Ahead of a quadcopter's body, two 10 mm rails run 60 mm apart. A plate on them carries a companion computer and the mast of a satellite receiver. Dimensions are from the plate's centre, x along the rails.

- Four hangers underneath, at (±17.5, ±30) mm, each with two thread-forming 2.5 mm screws 14 mm apart across the rails. The screw heads must lie flush, so that cables on the plate do not catch.
- Computer holes for M2.5: 58 mm in x by 86 mm in y, and 49 by 58 mm. The computer hangs below the rails on spacers, as the mast stands in the middle.
- The mast's foot has four M2.5 screws on a 32 mm circle. Users want it square or at 45 degrees to the nose.
- Computer, mast and receiver weigh up to 0.6 kg.
- The body starts 45 mm behind the centre.

Build rate: 500 a year, for use in dry weather.

The load is about 6 N, so the hole patterns decide the size. The 58 x 86 mm pattern with about 2 mm of material outside each hole gives 65 x 93 mm. The rear edge is then 32.5 mm from the centre, 12.5 mm clear of the body.

I rout the plate from 2 mm phenolic laminate, which needs no tool of its own for 500 a year.

Eight hanger holes are countersunk to 5.6 mm, so the heads lie flush. Computer holes are 2.7 mm. The 49 x 58 mm pattern sits off centre in y, and its mirror image is drilled too, so the board can go to either side.

For the mast, eight radial slots, 3.2 mm wide, stand 45 degrees apart. Their centres run from 11.5 to 19.5 mm out, which includes the foot's 16 mm radius. The foot fits square or diagonally.

A 10 mm hole marks the middle, 5 mm holes lie over the hangers, and each end has a notch 19 mm wide and 20 mm deep.

The part in build123d (millimetres):

```python
"""Platform."""

from build123d import *

M3_CLEAR = 3.2
M25_CLEAR = 2.7
M25_SINK = 5.6
PLATE_T = 2
RAIL_PITCH = 60
HANGER_SCREWS = 14
PLATFORM = (65, 93)
PLATFORM_ROUND = 4
PLATFORM_HANGERS = 35
PLATFORM_NOTCH, PLATFORM_NOTCH_R, PLATFORM_EYE, PLATFORM_SIGHT = (19, 20), 6, 10, 5
PLATFORM_RAYS = (11.5, 19.5)
PLATFORM_HOLES = [(29, 43), (24.5, 41), (29, 13.5), (24.5, 17)]


def quad(*points):
    """Each point with its mirror images about both axes."""
    return sorted({(sx * x + 0.0, sy * y + 0.0) for x, y in points for sx in (1, -1) for sy in (1, -1)})


def grid(pitch):
    return quad((pitch[0] / 2, pitch[1] / 2))


HANGER_YS = ((RAIL_PITCH - HANGER_SCREWS) / 2, (RAIL_PITCH + HANGER_SCREWS) / 2)
PLATFORM_HANGER_HOLES = quad(*[(PLATFORM_HANGERS / 2, y) for y in HANGER_YS])

with BuildPart() as platform:
    with BuildSketch() as outline:
        Rectangle(*PLATFORM)
        with Locations(*quad((0, PLATFORM[1] / 2))):
            RectangleRounded(PLATFORM_NOTCH[0], 2 * PLATFORM_NOTCH[1], PLATFORM_NOTCH_R, mode=Mode.SUBTRACT)
        fillet([v for v in outline.vertices() if abs(v.Y) > PLATFORM[1] / 2 - 0.1], PLATFORM_ROUND)
        Circle(PLATFORM_EYE / 2, mode=Mode.SUBTRACT)
        with PolarLocations(sum(PLATFORM_RAYS) / 2, 8):
            SlotCenterToCenter(PLATFORM_RAYS[1] - PLATFORM_RAYS[0], M3_CLEAR, mode=Mode.SUBTRACT)
        with Locations(*quad(*PLATFORM_HOLES)):
            Circle(M25_CLEAR / 2, mode=Mode.SUBTRACT)
        with Locations(*grid((PLATFORM_HANGERS, RAIL_PITCH))):
            Circle(PLATFORM_SIGHT / 2, mode=Mode.SUBTRACT)
    extrude(amount=PLATE_T)
    with Locations(*[(x, y, PLATE_T) for x, y in PLATFORM_HANGER_HOLES]):
        CounterSinkHole(M25_CLEAR / 2, M25_SINK / 2, counter_sink_angle=90)

result = platform.part
```
